Operators open a sheet-metal hood several times a shift to change tools. It hinges at the top and a gas spring helps. It needs something to hold near its lower edge.

Datum: an M8 button screw at x = 0; z = 0 at the hood's lower edge; y = 0 on its outer face.

1. The hood is painted 2 mm steel sheet, reaching from x = -730 to 795 at this height.
2. The screw, at z = 22, clamps a stiffening bar behind the sheet. Its head must still bear firmly.
3. A window begins at z = 106.
4. Fingers must fit from below, and the hood must be both lifted and pulled shut, from more than one standing place.
5. Hand force is up to 200 N.
6. No sharp edge toward the hand, and at most 50 proud of the hood.
7. 100 a year.

A long folded hook answers both pulls. Its back lies on the hood from z = 10 to 78, a ledge stands out 32, and a lip turns down 20. Fingers enter from below into a gap of 28: they lift against the ledge and swing the hood out by the lip. Once the hood is up, the gap faces the operator, and fingers in it bear down on the back to pull the hood shut. The top stays 28 under the window.

It is 680 long, so one or two hands find it from different places. The back covers the M8 screw and has a 9 mm hole for it, so the head bears on the grip and clamps grip, hood and bar together.

With 200 N on the ledge's outer edge over a hand's width of 100, the bend sees 200 x 30 / (100 x 2² / 6) = 90 MPa. That is within what 2 mm DC01 bears.

One laser-cut blank with two bends needs no tooling. It is welded to the hood and powder-coated with it. The lip's lower edge lies against the fingers, and the hand crosses the back's lower edge as it pulls the hood shut. Left as cut, with only the powder to soften them, both would miss need 6. So the blank's outline is broken by 0.5 on both faces before it is bent, and the four free corners of lip and back are rounded to 5.

The part in build123d (millimetres):

```python
"""Hood grip. The origin is the whole machine's: the brief's datum lies at x = -545, y = -620, z = 950, and -y points out of the hood."""

import math
from build123d import *

CUT = Mode.SUBTRACT
HERE = Location()
FACING = {"+Z": HERE, "-Z": Rot(180, 0, 0), "+X": Rot(0, 90, 0), "-X": Rot(0, -90, 0), "+Y": Rot(-90, 0, 0), "-Y": Rot(90, 0, 0)}


class Screws:
    """A pattern of like screws. Each seat lies under a head, its z pointing out of the work."""
    def __init__(self, kind, d, length, seats):
        self.kind, self.d, self.length, self.seats = kind, d, length, seats


def screws(d, length, facing, points, kind="Cap screw"):
    return Screws(kind, d, length, [Pos(*p) * FACING[facing] for p in points])


CLEAR = {4: 4.5, 5: 5.5, 6: 6.6, 8: 9, 10: 11, 12: 13.5, 16: 17.5}
COUNTERBORE = {4: 8, 5: 10, 6: 11, 8: 14, 10: 17.5, 12: 20, 16: 26}
SHEET = 2
HOOD_Y = 620
GRIP_X, GRIP_Z = (-740, -60), (985, 1028)
GRIP_BREAK, GRIP_CORNER_R = 0.5, 5  # chamfer on the cut edges and radius on the free corners, which the hand meets
HOOD_BAR_Z = 972
HOOD_BAR_SCREWS = screws(8, 16, "-Y", [(x, -HOOD_Y - SHEET * (GRIP_X[0] < x < GRIP_X[1]), HOOD_BAR_Z) for x in (-845, -545, 210)], "Button screw")


def sketch_plane(axis, at):
    return {"X": Plane.YZ.offset(at), "Y": Plane.XZ.offset(-at), "Z": Plane.XY.offset(at)}[axis]


def push(face, axis, start, end, mode=Mode.ADD, at=HERE):
    way = {"X": Axis.X, "Y": Axis.Y, "Z": Axis.Z}[axis]
    extrude((sketch_plane(axis, start) * face).moved(at), end - start, way.located(at).direction, mode=mode)


def corner(a, b, c):
    """Unit ways into and out of the corner b, and the angle by which the path turns left there."""
    u, v = (Vector(b[:2]) - Vector(a[:2])).normalized(), (Vector(c[:2]) - Vector(b[:2])).normalized()
    return u, v, math.atan2(u.cross(v).Z, u.dot(v))


def outline(points):
    """The face within points (u, v) or (u, v, corner radius)."""
    runs = []
    for a, b, c in zip(points[-1:] + points[:-1], points, points[1:] + points[:1]):
        p, radius = Vector(b[:2]), b[2] if len(b) > 2 else 0
        u, v, turn = corner(a, b, c)
        leg = radius * math.tan(abs(turn) / 2)
        runs.append([p - u * leg, p + (v - u).normalized() * (radius / math.cos(turn / 2) - radius), p + v * leg] if radius else [p])
    arcs = [Edge.make_three_point_arc(*run) for run in runs if len(run) == 3]
    lines = [Edge.make_line(a[-1], b[0]) for a, b in zip(runs, runs[1:] + runs[:1]) if (a[-1] - b[0]).length > 1e-6]
    return Face(Wire(arcs + lines))


def prism(axis, points, start, end, mode=Mode.ADD, at=HERE):
    """Extrudes an outline along an axis. Its points are (y, z) for X, (x, z) for Y and (x, y) for Z."""
    push(outline(points), axis, start, end, mode, at)


def bores(places, d, start, end, mode=CUT):
    """Holes along the z of each place."""
    add([Solid.make_cylinder(d / 2, end - start, Plane.XY.offset(start)).moved(at) for at in places], mode=mode)


def offset_path(path, t):
    """The open path moved t to its left."""
    left = lambda u: Vector(-u.Y, u.X)
    first, last = ((Vector(b) - Vector(a)).normalized() for a, b in (path[:2], path[-2:]))
    bends = [Vector(b) + (left(u) + left(v)).normalized() * (t / math.cos(angle / 2)) for a, b, c in zip(path, path[1:], path[2:]) for u, v, angle in [corner(a, b, c)]]
    return [(p.X, p.Y) for p in (Vector(path[0]) + left(first) * t, *bends, Vector(path[-1]) + left(last) * t)]


def fold(axis, path, t, start, end, radius=None, at=HERE):
    """Sheet bent along a path, which is its right-hand face. The inside radius is t unless given."""
    radius = radius or t
    lefts = [corner(*three)[2] > 0 for three in zip(path, path[1:], path[2:])]
    near = [0, *(radius + t * left for left in lefts), 0]
    far = [0, *(radius + t * (not left) for left in lefts), 0]
    prism(axis, [(*p, r) for p, r in zip(path, near)] + [(*p, r) for p, r in zip(offset_path(path, t), far)][::-1], start, end, at=at)


def seats(pattern, places):
    return [at * seat for at in places or [HERE] for seat in pattern.seats]


def drill(pattern, *places, sink=0, series=CLEAR):
    """Clearance holes for a screw pattern at each place, counterbored as far as sink above the seat."""
    bores(seats(pattern, places), series[pattern.d], -pattern.length, 0)
    if sink:
        bores(seats(pattern, places), COUNTERBORE[pattern.d], 0, sink)


with BuildPart() as part:
    fold("X", [(-HOOD_Y, GRIP_Z[0] - 25), (-HOOD_Y, GRIP_Z[1]), (-HOOD_Y - 32, GRIP_Z[1]), (-HOOD_Y - 32, GRIP_Z[1] - 20)], SHEET, *GRIP_X)
    fillet(part.edges().filter_by(Axis.Y).sort_by(SortBy.LENGTH)[:4], GRIP_CORNER_R)  # the free corners of lip and back
    chamfer(part.edges().filter_by(Axis.X).group_by(Axis.Z)[0], GRIP_BREAK)  # from the back's lower edges it runs on round both faces of the blank
    drill(HOOD_BAR_SCREWS)

result = part.part
```
